Inside a two-jaw gripper, this part turns a piston's 12.15 mm upward stroke into 10.2 mm outward at each jaw, 0.2 of it lost in play. Datum: centre of the jaw guide, X along the jaws, Y rearward, Z up, mm, piston up.
- Jaws: T-slots 14.4 wide and 5.15 deep with 6 mm mouths, leaning 40° from upright, tops inward. Their floors cross X ±24.6 at Z -0.65.
- Guide floor Z -14; cover underside Z 15.2. Entry from above through a 41x15.4 opening, crossed by a 6.975x34.975 slot that runs on down as the ways.
- Two upright ways in the side walls, 6.975 wide and 34.975 across, from Y ±14 outward.
- Piston: top face Z -19, axis Y 1.5, seat 10 wide and 3 deep, held by an M5 screw from below. An O-ring for a 10 mm rod seals between.
- Thrust up to 1,285 N, all through one jaw if that one touches first.
- Greased; 800 a year.

All the thrust passes over sliding flanks, so the part is 16MnCr5, milled and turned from one piece, case-hardened and ground. One piece also leaves no joint between hooks and rod.

Two hooks, 14 wide and 5 thick, stand on a 4.6 mm web and lean at the slots' 40°. That leaves 0.15 mm of play in each slot. The body is 14.5 high: with 12.15 of travel it needs 26.65, and it stays between floor and cover.

When one jaw touches first, the side force is 1,285 / tan 40° = 1.5 kN. A crossbar 9.5 high takes it to the ways, with 0.03 mm of play. Its ends bear on about 47 mm², or 33 MPa if they take everything.

The 9.97 rod reaches 21.35 below the underside, into the piston's seat, and has an M5 thread. Its end is chamfered to enter the O-ring, and its root has a 0.8 radius.

The model, in FreeCAD:

```python
"""Wedge. Origin: the middle of its underside."""

import math
import FreeCAD as App
import Part
from FreeCAD import Vector

M5 = (5, 0.8)
EDGE = 0.3
THREAD_MOUTH = 0.1
POINT = 0.5 / math.tan(math.radians(59))  # length of a drill's point, per mm of diameter
COAT = 0.025
STROKE = 10  # each jaw
JAW_Z = 63.5
GUIDE_H = 28
WEDGE_ANGLE = 40  # from the piston's axis
SLOPE = math.tan(math.radians(WEDGE_ANGLE))
WEDGE_H, WEDGE_FOOT_X, WEDGE_TOE_X, TOE_R = 14.5, 24.5, 19.5, 0.8
RIDGE_X, TOE_H = WEDGE_FOOT_X - WEDGE_H * SLOPE, (WEDGE_FOOT_X - WEDGE_TOE_X) / SLOPE
HOOK_W, HOOK_T, WEB_T, HOOK_ROOT_R = 14, 5, 4.6, 0.5  # the unground root fillets stay clear of the jaws' lips
HOOK_RUN = HOOK_T / math.cos(math.radians(WEDGE_ANGLE))  # a hook's thickness along X
HOOK_PLAY = 0.15
JAW_RUN = STROKE + HOOK_PLAY * HOOK_RUN / HOOK_T  # the stroke and the hooks' backlash
LIFT = JAW_RUN / SLOPE  # the piston's stroke
WEDGE_SHUT_Z = JAW_Z - GUIDE_H / 2 + 1.2
WEDGE_Z = WEDGE_SHUT_Z + LIFT
ROD_D = 9.97
ROD_LEAD = 0.6
ROD_ROOT_R = 0.8
ROD_FLAT_L, ROD_FLAT_R = 1, 3  # the web's pockets run out into the rod's top, where the jaws pass
ROD_THREAD_L, ROD_DRILL_L = 12, 15
WAY_W, WAY_SPAN, WAY_PLAY, WAY_END_PLAY = 7, 35, 0.03, 0.07
BAR_T, BAR_L, BAR_H, BAR_R, BAR_LEAD = WAY_W - COAT - WAY_PLAY, WAY_SPAN - COAT - WAY_END_PLAY, 9.5, 0.8, 0.5
BORE_Y = 1.5
ROOF_Z = 44.5
ROD_SEAT_L = 3
ROD_L = WEDGE_Z - ROOF_Z + ROD_SEAT_L
TOL = 1e-5


def core(thread):
    """The tap drill of a thread."""
    return round(thread[0] - thread[1], 1)


def xz_face(points, y=0):
    """A polygon's face, parallel to the XZ plane."""
    corners = [Vector(x, y, z) for x, z in points]
    return Part.Face(Part.makePolygon(corners + corners[:1]))


def drilling(*steps, mouth=EDGE, point=True):
    """A stepped hole down from z = 0: each step is (diameter, depth)."""
    first = steps[0][0] / 2
    outline, top = [(0, 0), (first + mouth, 0)], mouth
    for d, depth in steps:
        outline += [(d / 2, -top), (d / 2, -depth)]
        top = depth
    outline.append((0, -top - point * POINT * steps[-1][0]))
    return xz_face(dict.fromkeys(outline)).revolve(Vector(0, 0, 0), Vector(0, 0, 1), 360)


def tapped(thread, thread_l, drill_l):
    return drilling((thread[0], thread_l), (core(thread), drill_l), mouth=THREAD_MOUTH)


def web_pocket():
    """The room for a jaw's lips, between the hooks and round the crossbar: from the web's face outward along Y."""
    foot_x = WEDGE_FOOT_X - HOOK_RUN + ROD_FLAT_L * SLOPE
    top_x = foot_x - (WEDGE_H + 2 * ROD_FLAT_L) * SLOPE
    bar_x, top_z = BAR_T / 2, WEDGE_H + ROD_FLAT_L
    plan = xz_face([
        (bar_x, -ROD_FLAT_L), (foot_x, -ROD_FLAT_L), (top_x, top_z),
        (-top_x, top_z), (-foot_x, -ROD_FLAT_L), (-bar_x, -ROD_FLAT_L),
        (-bar_x, BAR_H), (bar_x, BAR_H),
    ], WEB_T / 2)
    pocket = plan.extrude(Vector(0, HOOK_W, 0))
    for z, radius in ((BAR_H, BAR_R), (-ROD_FLAT_L, ROD_FLAT_R)):
        corners = [e for e in pocket.Edges
                   if abs(abs(e.CenterOfMass.x) - bar_x) < TOL and abs(e.CenterOfMass.z - z) < TOL]
        pocket = pocket.makeFillet(radius, corners)
    root = [e for e in pocket.Edges if abs(e.CenterOfMass.y - WEB_T / 2) < TOL]
    return pocket.makeFillet(HOOK_ROOT_R, root)


# roof
roof = xz_face([
    (-WEDGE_TOE_X, 0), (WEDGE_TOE_X, 0), (WEDGE_TOE_X, TOE_H),
    (RIDGE_X, WEDGE_H), (-RIDGE_X, WEDGE_H), (-WEDGE_TOE_X, TOE_H),
], -HOOK_W / 2).extrude(Vector(0, HOOK_W, 0))
roof = roof.makeFillet(TOE_R, [e for e in roof.Edges if abs(e.CenterOfMass.y) < TOL])

# rod
rod_r = ROD_D / 2
outline = Part.makePolygon([Vector(0, BORE_Y + r, z) for r, z in (
    (rod_r + ROD_ROOT_R, 0),
    (rod_r + 2 * ROD_ROOT_R, 0),
    (rod_r + 2 * ROD_ROOT_R, TOE_R),
    (0, TOE_R),
    (0, -ROD_L),
    (rod_r - ROD_LEAD, -ROD_L),
    (rod_r, -ROD_L + ROD_LEAD),
    (rod_r, -ROD_ROOT_R),
)])
bend = ROD_ROOT_R * math.sqrt(0.5)
root_arc = Part.Arc(
    Vector(0, BORE_Y + rod_r, -ROD_ROOT_R),
    Vector(0, BORE_Y + rod_r + ROD_ROOT_R - bend, -ROD_ROOT_R + bend),
    Vector(0, BORE_Y + rod_r + ROD_ROOT_R, 0),
).toShape()
rod = Part.Face(Part.Wire(outline.Edges + [root_arc])).revolve(Vector(0, BORE_Y, 0), Vector(0, 0, 1), 360)

# crossbar
bar = Part.makeBox(BAR_T, BAR_L, BAR_H, Vector(-BAR_T / 2, -BAR_L / 2, 0))
bar = bar.makeFillet(BAR_R, [e for e in bar.Edges if abs(e.CenterOfMass.y) < TOL])
bar = bar.makeChamfer(BAR_LEAD, [e for e in bar.Edges if abs(abs(e.CenterOfMass.y) - BAR_L / 2) < TOL])

wedge = roof.fuse(rod).removeSplitter()
wedge = wedge.fuse(bar).removeSplitter()

pocket = web_pocket()
wedge = wedge.cut(pocket)
wedge = wedge.cut(pocket.mirror(Vector(0, 0, 0), Vector(0, 1, 0)))

hole = tapped(M5, ROD_THREAD_L, ROD_DRILL_L)
hole.Placement = App.Placement(Vector(0, BORE_Y, -ROD_L), App.Rotation(Vector(1, 0, 0), 180))
wedge = wedge.cut(hole).removeSplitter()

result = wedge
Part.show(result)
```
